One of two equal blades of a drone's folding propeller that turns anticlockwise, seen from above.

- Pivot: an 8 mm post, 30 mm from the shaft, with 6 mm of height for the root between flat shims.
- The blade swings 90° either way for stowing, and then rests against a flat block whose face is 10 mm inboard of the post's axis. In flight it must clear that block.
- The nearest neighbouring propeller, of equal size, turns 731 mm away, shaft to shaft.
- Each pair lifts 38 N at 2,300 rpm and up to 78 N at 3,300 rpm, with 2.8 N m at most.
- Wet with spray, sun, and knocks from stalks.
- 800 a year, all alike in weight.

Twisted blades that must weigh the same, 800 times a year, justify a mould. Glass-filled nylon is stiff and survives knocks.

The tip lies 330 mm from the pivot, so two propellers pass about 10 mm apart. Pitch falls from 19.5° at a quarter of the blade's length to 8° at the tip, as the speed rises. The chord is widest at 61 mm. The section is thickest at 18 % of the chord, which keeps the mass forward against flutter; that needs a test.

The root is 6 mm thick with an 8.25 mm hole. Its round end of 9.5 mm radius clears the block, and its flats, 10 mm from the middle, meet it when stowed.

At 49 g and 0.17 m from the shaft the blade pulls with 1 kN at 3,300 rpm. Beside the hole 10.75 x 6 mm carry that, at 15 MPa.

CAD program (CadQuery, mm):

```python
"""Blade CCW."""

import math
import cadquery as cq

PROP_D = 720  # the tips pass those of the nearest propeller about 10 off
PIVOT_R = 30
PIVOT_D = 8
ROOT_HALF = 10
ROOT_T = 6
BLADE_ROWS = [(14, 9, 18, 0, 5.4), (36, 12, 28, 12, 5), (60, 17, 45, 19, 4.8), (86, 21, 58, 19.5, 4.6), (114, 22, 61, 18, 4.5), (144, 21, 58, 16, 4.3),
              (176, 19.5, 53, 14, 4), (208, 18, 47, 12, 3.6), (240, 16, 42, 10.5, 3.2), (270, 14, 37, 9.5, 2.7), (296, 12, 32, 8.5, 2.2),
              (316, 9, 26, 8, 1.7), (PROP_D / 2 - PIVOT_R, 4, 14, 8, 1.3)]
BLADE_SECTION = [(0, 0), (0.06, 0.68), (0.18, 1), (0.35, 0.9), (0.55, 0.52), (0.78, 0.17), (1, 0)]
BLADE_EDGE, CAMBER = 0.8, 0.035


def sin(a):
    return math.sin(math.radians(a))


def cos(a):
    return math.cos(math.radians(a))


def blade_line(row, hand, side):
    """A spline from the leading to the trailing edge: the upper face (side 1), the lower (-1) or the mean line (0)."""
    x, lead, chord, pitch, thick = row
    points = []
    for u, share in BLADE_SECTION:
        full = share if pitch else sin(180 * u)
        y = lead - chord * u
        rise = y * sin(pitch) + (4 * CAMBER * chord * u * (1 - u) if pitch else 0)
        points.append(cq.Vector(x, hand * y * cos(pitch), rise + side * (BLADE_EDGE + (thick - BLADE_EDGE) * full) / 2))
    return cq.Edge.makeSpline(points, parameters=[0, 0.1, 0.23, 0.4, 0.58, 0.79, 1])


hand = 1

sections = []
for row in BLADE_ROWS:
    top, under = blade_line(row, hand, 1), blade_line(row, hand, -1)
    sections.append(cq.Wire.assembleEdges([
        top,
        cq.Edge.makeLine(top.endPoint(), under.endPoint()),
        under,
        cq.Edge.makeLine(under.startPoint(), top.startPoint()),
    ]))
blade = cq.Workplane(obj=cq.Solid.makeLoft(sections))

root = (
    cq.Workplane("XY", origin=(0, 0, -ROOT_T / 2))
    .circle(ROOT_HALF - 0.5)
    .extrude(ROOT_T)
    .polyline([(0, 0.5 - ROOT_HALF), (5, -ROOT_HALF), (15, -ROOT_HALF), (15, ROOT_HALF), (5, ROOT_HALF), (0, ROOT_HALF - 0.5)])
    .close()
    .extrude(ROOT_T)
    .moveTo(0, 0)
    .circle(PIVOT_D / 2 + 0.125)
    .cutThruAll()
)

result = blade.union(root)
```
